Hold a small motor on a 3 mm wooden deck so that its pinion stays in mesh. Datum: deck top; y runs along the shaft toward the pinion, x across it.

Motor: 20 mm diameter with flats 15 apart, top and bottom; body from y = -11.5 to 13.5; axis at x = 0, 8.95 above the deck. The rear boss is 10 across and 2.3 long. Two tags at y = -9.4, up to 7.5 each side of the axis, rise to 21.5 and need wires. A 2 mm foam pad, 12 x 18, lies under the motor and should be squeezed by 20 to 35%.

The deck has 2.6 holes at (±14, 2) for 2.2 x 9.5 tapping screws from below, and 2.7 locating holes at (-16, 9) and (16, -8).

Room: x from -22 to 21, y up to 18. Stall torque is 3.5 mN m, and the teeth push with about 1 N. Pupils assemble it. Quantity: 100,000 yearly.

Forces are tiny; position is what counts. The cradle is an ABS moulding open below, so one core forms the pocket and the underside of its roof.

The roof sits 16.45 above the deck, on the motor's upper flat. The lower flat is then at 1.45, which squeezes the pad by 27% and holds the motor up against the roof. The flats also take the torque. The pocket is 20.4 wide at the roof, and four tapered ribs, each 0.04 tight, centre the can. Two lips stop the motor's rear face, with a gap for the boss. The roof is two bars of 7.7, so the tags come up behind them.

Feet 40 long carry two 2.5 pegs, which locate the cradle in the deck's 2.7 holes. Two bosses 7.5 high have 1.7 pilots; the screws enter them by 6.5. There are two spare holes in the feet. Walls have 0.6° of draft.

The part in CadQuery (millimetres):

```python
"""Motor cradle."""

import math
import cadquery as cq

DRAFT = 0.6  # degrees, on moulded walls
LEAN = math.tan(math.radians(DRAFT))
LEAD_IN = 0.3
AXLE_DROP = 4.3  # under the deck
WHEEL_D = 47
DECK_T = 3
MODULE = 0.5
PINION_TEETH, GEAR_TEETH = 16, 48
CENTRE_PLAY = 0.25
MOTOR_D = 20
MOTOR_FLATS = 15
CRADLE_L = 24
CRADLE_W = 27
CRADLE_H = 19
POCKET_W, LIP_T, LIP_GAP = 20.4, 2, 10.6
POCKET_LEAD_IN = 0.5
CRUSH_RIB_R, CRUSH_RIB_TAPER, CRUSH = 0.8, 2.5, 0.04  # four tapered ribs centre and grip the can
ROOF_BAR, ROOF_GAP = 7.7, 4.8
FEET_L, FOOT_T = 40, 2.5
FOOT_HOLES = [(-16, -7), (16, 7)]  # spare
BOSS_D, BOSS_H, BOSSES = 5, 7.5, [(-14, 2), (14, 2)]
FOOT_PILOT = 1.7
PEG_D = 2.5
PEG_L = 2.5
PEGS = [(-16, 9), (16, -8)]
AXLE_Z = WHEEL_D / 2
DECK_Z = AXLE_Z + AXLE_DROP
DECK_TOP = DECK_Z + DECK_T
MOTOR_Z = AXLE_Z + MODULE * (PINION_TEETH + GEAR_TEETH) / 2 + CENTRE_PLAY
POCKET_H = MOTOR_Z + MOTOR_FLATS / 2 - DECK_TOP  # the cradle's roof squeezes the motor's pad by 27%


def cradle_block():
    """The cradle's outside, before it is hollowed."""
    width = CRADLE_W + 2 * CRADLE_H * LEAN
    block = cq.Workplane("XY").rect(CRADLE_L + 2 * CRADLE_H * LEAN, width).extrude(CRADLE_H, taper=DRAFT)
    feet = cq.Workplane("XY").rect(FEET_L, width).extrude(FOOT_T, taper=DRAFT)
    bosses = cq.Workplane("XY").pushPoints(BOSSES).circle(BOSS_D / 2 + BOSS_H * LEAN).extrude(BOSS_H, taper=DRAFT)
    return block.union(feet).union(bosses)


roof_t, lips = CRADLE_H - POCKET_H, LIP_T - CRADLE_W / 2
bars = [CRADLE_W / 2 + roof_t * LEAN - ROOF_BAR / 2, CRADLE_W / 2 - ROOF_GAP - 1.5 * ROOF_BAR]
mouth_w, mouth_y = POCKET_W + 2 * POCKET_H * LEAN, lips - POCKET_H * LEAN
axis_h, taper = MOTOR_Z - DECK_TOP, math.tan(math.radians(CRUSH_RIB_TAPER))
gap_x, back_y = LIP_GAP / 2 + CRADLE_H * LEAN, mouth_y + 2 * CRADLE_W

# motor pocket, open toward the pinion, and the gap for the rear boss
pocket = (
    cq.Workplane("XY")
    .polyline([
        (-gap_x, -CRADLE_W),
        (gap_x, -CRADLE_W),
        (gap_x, mouth_y),
        (mouth_w / 2, mouth_y),
        (mouth_w / 2, back_y),
        (-mouth_w / 2, back_y),
        (-mouth_w / 2, mouth_y),
        (-gap_x, mouth_y),
    ])
    .close()
    .extrude(CRADLE_H, taper=DRAFT)
)

# the pocket's lead-in
pocket_lead_in = (
    cq.Workplane("XY")
    .center(0, mouth_y - POCKET_LEAD_IN + CRADLE_W)
    .rect(mouth_w + 2 * POCKET_LEAD_IN, 2 * CRADLE_W)
    .extrude(2 * POCKET_LEAD_IN, taper=45)
)

# two roof bars
roof = (
    cq.Workplane("XY", origin=(0, 0, POCKET_H))
    .pushPoints([(0, y) for y in bars])
    .rect((CRADLE_L + POCKET_W) / 2, ROOF_BAR)
    .extrude(roof_t, taper=DRAFT)
)

# crush ribs
ribs = (
    cq.Workplane("XY", origin=(0, 0, FOOT_T))
    .pushPoints([(side * (MOTOR_D / 2 - CRUSH + CRUSH_RIB_R), y) for side in (-1, 1) for y in bars])
    .circle(CRUSH_RIB_R - (axis_h - FOOT_T) * taper)
    .extrude(POCKET_H - FOOT_T, taper=-CRUSH_RIB_TAPER)
)

pilots = cq.Workplane("XY").pushPoints(FOOT_HOLES + BOSSES).circle(FOOT_PILOT / 2).extrude(BOSS_H)
pilot_lead_ins = cq.Workplane("XY").pushPoints(BOSSES).circle(FOOT_PILOT / 2 + LEAD_IN).extrude(LEAD_IN, taper=45)
pegs = cq.Workplane("XY").pushPoints(PEGS).circle(PEG_D / 2).extrude(-PEG_L)

cradle = (
    cradle_block()
    .cut(pocket)
    .cut(pocket_lead_in)
    .union(roof)
    .union(ribs)
    .cut(pilots)
    .cut(pilot_lead_ins)
    .union(pegs)
    .faces("<Z")
    .edges()
    .chamfer(POCKET_LEAD_IN)
)

result = cradle
```
